- Keeps four eluent bottles together on top of an instrument and catches what they spill.
- Datum: centre of the base plate's upper face; the plate is 208 × 232 mm.
- Bottles: 95 mm across, centred at (±48.5, ±52) mm; up to 2.3 L each, about 90 N in all.
- A corner post 18 mm high fills each plate corner beyond x 80, y 100.
- Carrying rails run front to back at 158 mm height; their inner faces are at x ±104.5.
- It must hold the whole content of the largest bottle and lift out upward for rinsing.
- Dilute acid and alkali; leaks may stand overnight.
- Tools open in two halves.
- 400 a year.

A seamless tub in polypropylene resists the liquids and can't leak at a joint. It moulds in two halves: 1° draft opens it from about 200 × 216 mm at the floor to 206 × 222 mm at the rim, and the same taper helps it lift out.

Walls and floor are 2 mm. At the floor the bottles have 2 mm to the sides. Corner radii of 55 mm at the rim follow the bottles and pass inside the corner posts. At rail height about 1.7 mm remains on each side.

The height of 171 mm comes from the spill. Round the bottles some 11,800 mm² stays free, and the leaking bottle keeps about 6,600 mm² filled to the same level. So 2.3 L settles about 125 mm deep, well below the rim, and the bottles still stand high enough above it to be gripped.

The part in OpenSCAD (millimetres):

```openscad
// Caddy liner; z = 0 is the underside of the base plate, 2 below the brief's datum.

$fn = 180;

PLATE = 2;
DRAFT = 1;

LINER_HALF = [103, 111];
LINER_R = 55;
LINER_H = 171;
LINER_T = 2;
LINER_FILLET = 5;

// Half section of a drafted round post: radius r at the top, its bottom edge rounded.
module corner_profile(r, h, fillet, steps = 24) {
    foot = r - h * tan(DRAFT);
    middle = foot + fillet * tan(DRAFT) - fillet / cos(DRAFT);
    polygon(concat(
        [[0, 0]],
        [for (i = [0 : steps])
            let (a = -90 + (90 - DRAFT) * i / steps)
            [middle + fillet * cos(a), fillet + fillet * sin(a)]],
        [[r, h], [0, h]]
    ));
}

module liner_body(inset = 0) {
    translate([0, 0, PLATE + inset])
        hull()
            for (sx = [-1, 1], sy = [-1, 1])
                translate([sx * (LINER_HALF[0] - LINER_R), sy * (LINER_HALF[1] - LINER_R), 0])
                    rotate_extrude()
                        corner_profile(LINER_R - inset, LINER_H, LINER_FILLET - inset);
}

difference() {
    liner_body();
    liner_body(LINER_T);
}
```
